- Clamps the flange of a rubber bellows, watertight, to the underside of a mower's chassis.
- Datum: the flat chassis underside, at the middle of its round opening; depths downward.
- The flange is 1.5 mm thick and reaches a radius of 66.7 mm. It has eight 5.8 mm holes at a radius of 60 mm.
- The chassis has eight pilot holes for 3.5 mm thread-forming screws at the same places.
- The first fold of the bellows hangs inside a radius of 53.8 mm.
- The rubber must be squeezed by about a fifth, whatever the screws' torque.
- At its highest setting, a moving deck comes within 28 mm of the chassis.
- Splashed with water and wet clippings.
- One per mower, 10,000 a year.

Rubber creeps under a screw, so the screws mustn't clamp through it. Eight collars of 5.6 mm pass through the flange's holes and seat on the chassis. They fix the gap.

A raised bead at 54.6 to 56 mm radius then leaves 1.2 mm for the 1.5 mm rubber, a squeeze of a fifth. It lies inside the screws, so water that creeps in at their holes can't reach the opening. Elsewhere the gap is 1.6 mm and the rubber lies free.

The screws are 46 mm apart. A flat ring 2.6 mm thick could bow between them, so its outer edge turns down to make an L-section 5.4 mm deep. The bore of 108.4 mm clears the fold.

Glass-filled polypropylene is stiff and takes up little water. The ring is moulded between two plates, parted at the face with the bead and collars.

The part in FreeCAD (millimetres):

```python
"""Bellows ring."""

import math
import FreeCAD as App
import Part
from FreeCAD import Vector


def polar(radius, degrees):
    return radius * math.cos(math.radians(degrees)), radius * math.sin(math.radians(degrees))


BELLOWS_COLLAR = 5.6
BELLOWS_SCREW_R = 60


def peg(d, at, z0, z1, draft=0.0):
    """An upright round of diameter d at z0 that narrows toward z1 by its draft."""
    base, height = Vector(*at, z0), z1 - z0
    if draft:
        d1 = d - 2 * height * math.tan(math.radians(draft))
        return Part.makeCone(d / 2, d1 / 2, height, base)
    return Part.makeCylinder(d / 2, height, base)


def turned(profile):
    """A body of revolution from corners (radius, height) about the Z axis."""
    points = [Vector(r, 0, z) for r, z in profile]
    face = Part.Face(Part.makePolygon(points + points[:1]))
    return face.revolve(Vector(0, 0, 0), Vector(0, 0, 1), 360)


def spaced(count, radius, start=0):
    return [polar(radius, start + k * 360 / count) for k in range(count)]


def bellows_screws():
    return spaced(8, BELLOWS_SCREW_R, 22.5)


def make_bellows_ring():
    """Its collars seat on the chassis at z = 0; its bead then squeezes the bellows' flange by a fifth, inside the screws."""
    ring = turned([(54.2, -1.6), (54.3, -4.2), (64.6, -4.2), (64.7, -7), (66.8, -7), (67, -1.6), (56.4, -1.6), (56, -1.2), (54.6, -1.2)])
    ring = ring.multiFuse([peg(BELLOWS_COLLAR, p, -2, 0, 1) for p in bellows_screws()]).removeSplitter()
    return ring.cut([peg(3.7, p, -5, 0) for p in bellows_screws()])


result = make_bellows_ring()
Part.show(result)
```
